A drone's battery slides in from the rear. This part turns up behind it and keeps it in; turned aside by 90 degrees, it lets the pack out.

All positions are from the pivot, seen from behind.
- The pivot is a fixed sleeve, 7 mm across, on a flat plate.
- The pack is 117 mm wide. Its underside is 22 mm above the pivot and its edges are rounded by 8. When open, nothing may stand higher than 22.
- A fixed 4 mm pin, 11 mm from the pivot at 45 degrees up to the right, must end the swing both ways.
- An index plunger with an M10 x 1 body travels with this part, 26 mm below the pivot when shut. When open, its pin drops into a hole 26 mm to the right of the pivot, so the top of this part turns to the left.
- The pack pushes rearward with up to 200 N in a hard landing.
- Used every few minutes, wet and muddy. 300 a year.

Everything here lies in one plane, so the part is a flat bar, laser-cut from 5 mm 7075. That gives the plunger five turns of M10 x 1 thread, and the metal is hard enough for a stop face that is hit at every pack change.

The bar is 28 mm wide and reaches 56 mm above the pivot, well past the pack's rounded edge. Below, it runs on to 40 mm to surround the plunger. Round the pivot it widens to a 38 mm disc. That makes room for a curved slot, 4.4 mm wide, whose ends meet the pin after 90 degrees. Turned aside, the disc stands 19 mm high and clears the pack by 3.

With 200 N at the tip the pivot section bends with 11.2 N m. Hole and slot leave 26.4 mm of width there: 102 MPa, a fifth of what the metal bears. The pivot hole is 7.2 mm, an easy fit on the sleeve.

The model, in CadQuery:

```python
"""Battery bar. From its pivot; it stands up along +y."""

import math

import cadquery as cq

DOWEL_D = 4
BAR_T = 5
BAR_W = 28
BAR_L = 56
BAR_HUB = 19
BAR_BUSH = 7
BAR_SWING, BAR_STOP, PLUNGER_R = 90, (11, 45), 26  # the stop pin's radius and angle
PLUNGER_D = 10

(radius, angle), slack = BAR_STOP, 1


def polar(r, degrees):
    a = math.radians(degrees)
    return r * math.cos(a), r * math.sin(a)


start, end = angle - BAR_SWING + slack, angle - slack
inner = radius - (DOWEL_D + 0.4) / 2
outer = radius + (DOWEL_D + 0.4) / 2

bar = (
    cq.Workplane("XY")
    .circle(BAR_HUB)
    .extrude(BAR_T)
    .moveTo(0, (BAR_L - BAR_W / 2 - PLUNGER_R) / 2)
    .slot2D(BAR_L + BAR_W / 2 + PLUNGER_R, BAR_W, 90)
    .extrude(BAR_T)
    .moveTo(0, 0)
    .circle(BAR_BUSH / 2 + 0.1)
    .cutThruAll()
    .moveTo(*polar(outer, start))
    .threePointArc(polar(outer, (start + end) / 2), polar(outer, end))
    .tangentArcPoint(polar(inner, end), relative=False)
    .threePointArc(polar(inner, (start + end) / 2), polar(inner, start))
    .tangentArcPoint(polar(outer, start), relative=False)
    .close()
    .cutThruAll()
    .moveTo(0, -PLUNGER_R)
    .circle(PLUNGER_D / 2)  # M10 x 1
    .cutThruAll()
)

result = bar
```
